This part turns on a fixed axle and drives a humanoid's hip, thigh or waist; 50 are needed a year. It takes torque from one or two steel pinions and passes it to the next link.

Datum: the pinions' outer face, z = 0. Pinions: 19 teeth, module 1.5, profile shift +0.7, centres 54 mm away, teeth from z = -9 to 0. The ratio is 53:19. Two 7905 bearings (25 x 42 x 9) lie at z = -4 to 5 and 12 to 21. The axle's flange, 60 mm across, ends at z = -6; its base plate is at z = -11. The driven plate lies at z = 21, with six M4 screws at 25 mm radius (±45°, ±90°, ±135°) and two 3 mm dowels 26 mm either side. At the waist, a 58 mm recess receives the last 4 mm.

Peak torque is 53 N m, bending 90 N m. The gears are greased but open to dust.

Wheel and housing are one piece, because a separate wheel would add a joint between teeth and bearings. The drum is turned with both seats, then hobbed while held on those seats, so the teeth run true to the axis.

With two pinions at 53 N m, each tooth contact carries 26.5 / 0.0398 = 670 N. I choose 7075-T6, hard anodised: light, and hard enough on the surface to run against steel. It remains a wearing part. Bearing seats, dowel holes and threads must be masked before anodising: the coat would narrow each bore by 0.03 mm, which leaves the seats at 41.95 mm, too tight for the bearings, and the dowel holes at 2.99 mm, too small for their dowels.

The wheel has 53 teeth with a shift of -0.7, to match the pinion at 54 mm. A recess 63 mm wide and 4 mm deep lets the wheel turn round the axle's flange, and leaves 5.3 mm of rim under the teeth. Inside, a 7 mm lip keeps the outer rings apart. The 58 mm body leaves 2 mm of metal on both sides of the M4 threads, and fits the waist's recess.

CAD program (CadQuery, mm):

```python
"""Bearing drum. Wheel and bearing housing in one, so that the teeth run true to the seats."""

import math
import cadquery as cq


def polar(radius, angle):
    return radius * math.cos(math.radians(angle)), radius * math.sin(math.radians(angle))


def grid(us, vs):
    return [(u, v) for u in us for v in vs]


def both(size):
    return -size, size


PLATE = 6
LEAD_IN = 0.5
PILOT_PLAY = 0.04  # comes off every spigot
SEAT_GRIP = 0.02  # an N7 seat, where a bearing has a shoulder on one side only
DOWEL_SLIP = 3.02
DOWEL_REACH = 5
PITCH = {2: 0.4, 2.5: 0.45, 3: 0.5, 4: 0.7, 5: 0.8, 6: 1}
LARGE_THICK = 46
STAGE_MODULE, STAGE_WHEEL, STAGE_FACE = 1.5, 53, 9
STAGE_SHIFT = 0.7  # of the pinion's profile, in modules; the wheel's is the opposite
BACKLASH = 0.1  # off each tooth; the coat takes 0.03 of it
WHEEL_RECESS = 63
BEARING_OUTSIDE, BEARING_WIDTH = 42, 9  # 7905
INSIDE = LARGE_THICK / 2
EDGE = INSIDE + PLATE / 2
FLANGE_D = 58
DRUM = 21
DRUM_SEATS = (-4, 12)
DRUM_RECESS = 4
DRUM_SCREWS, DRUM_DOWELS = [polar(25, s * a) for a in (45, 90, 135) for s in both(1)], grid(both(EDGE), (0,))


def teeth(module, count, shift=0):
    """Involute teeth of 20 degrees, one of them on +x."""
    pitch_r = module * count / 2
    base, flank = pitch_r * math.cos(math.radians(20)), pitch_r + shift * module
    root, tip, thick = flank - 1.25 * module, flank + module, module * (math.pi / 2 + 2 * shift * math.tan(math.radians(20))) - BACKLASH
    involute = lambda r: math.tan(math.acos(base / r)) - math.acos(base / r)
    half = lambda r: math.degrees(thick / (2 * pitch_r) + involute(pitch_r) - involute(max(r, base)))
    sketch = cq.Workplane("XY")
    for k in range(count):
        middle = k * 360 / count
        up, down = ([polar(r, middle + s * half(r)) for r in (root, flank, tip)] for s in (-1, 1))
        sketch = sketch.lineTo(*up[0]) if k else sketch.moveTo(*up[0])
        sketch = sketch.threePointArc(up[1], up[2]).lineTo(*down[2]).threePointArc(down[1], down[0])
    return sketch.close()


def drilled(part, points, z, d, depth):
    """Blind holes that end in the drill's point."""
    drill = (
        cq.Workplane("XZ")
        .polyline([(0, 0), (d / 2, 0), (d / 2, -depth), (0, -depth - 0.3 * d)])
        .close()
        .revolve(360, (0, 0, 0), (0, 1, 0))
        .val()
    )
    holes = cq.Workplane("XY", origin=(0, 0, z)).pushPoints(points).eachpoint(lambda loc: drill.moved(loc), True)
    return part.cut(holes)


def tapped(part, points, z, size=3, depth=8):
    """Blind threads in the face at height z, with the core hole running on."""
    threads = cq.Workplane("XY", origin=(0, 0, z)).pushPoints(points).circle(size / 2).extrude(-depth)
    return drilled(part.cut(threads), points, z, size - PITCH[size], depth + 3 * PITCH[size])


near, far, seat, body = DRUM_SEATS[0] + BEARING_WIDTH, DRUM_SEATS[1], BEARING_OUTSIDE - SEAT_GRIP, FLANGE_D - PILOT_PLAY
floor = DRUM_RECESS - STAGE_FACE

wheel = teeth(STAGE_MODULE, STAGE_WHEEL, -STAGE_SHIFT).extrude(-STAGE_FACE)
housing = cq.Workplane("XY").circle(body / 2).extrude(DRUM).faces(">Z").edges().chamfer(LEAD_IN)
recess = cq.Workplane("XY", origin=(0, 0, -STAGE_FACE)).circle(WHEEL_RECESS / 2).extrude(DRUM_RECESS)
seats = (
    cq.Workplane("XZ")
    .polyline([
        (0, floor),
        (seat / 2 + LEAD_IN, floor),
        (seat / 2, floor + LEAD_IN),
        (seat / 2, near),
        (seat / 2 - 2, near),
        (seat / 2 - 2, far),
        (seat / 2, far),
        (seat / 2, DRUM - LEAD_IN),
        (seat / 2 + LEAD_IN, DRUM),
        (0, DRUM),
    ])
    .close()
    .revolve(360, (0, 0, 0), (0, 1, 0))
)

drum = wheel.union(housing).cut(recess).cut(seats)
drum = tapped(drum, DRUM_SCREWS, DRUM, 4, 11.5)
drum = drilled(drum, DRUM_DOWELS, DRUM, DOWEL_SLIP, DOWEL_REACH + 1.5)

result = drum
```
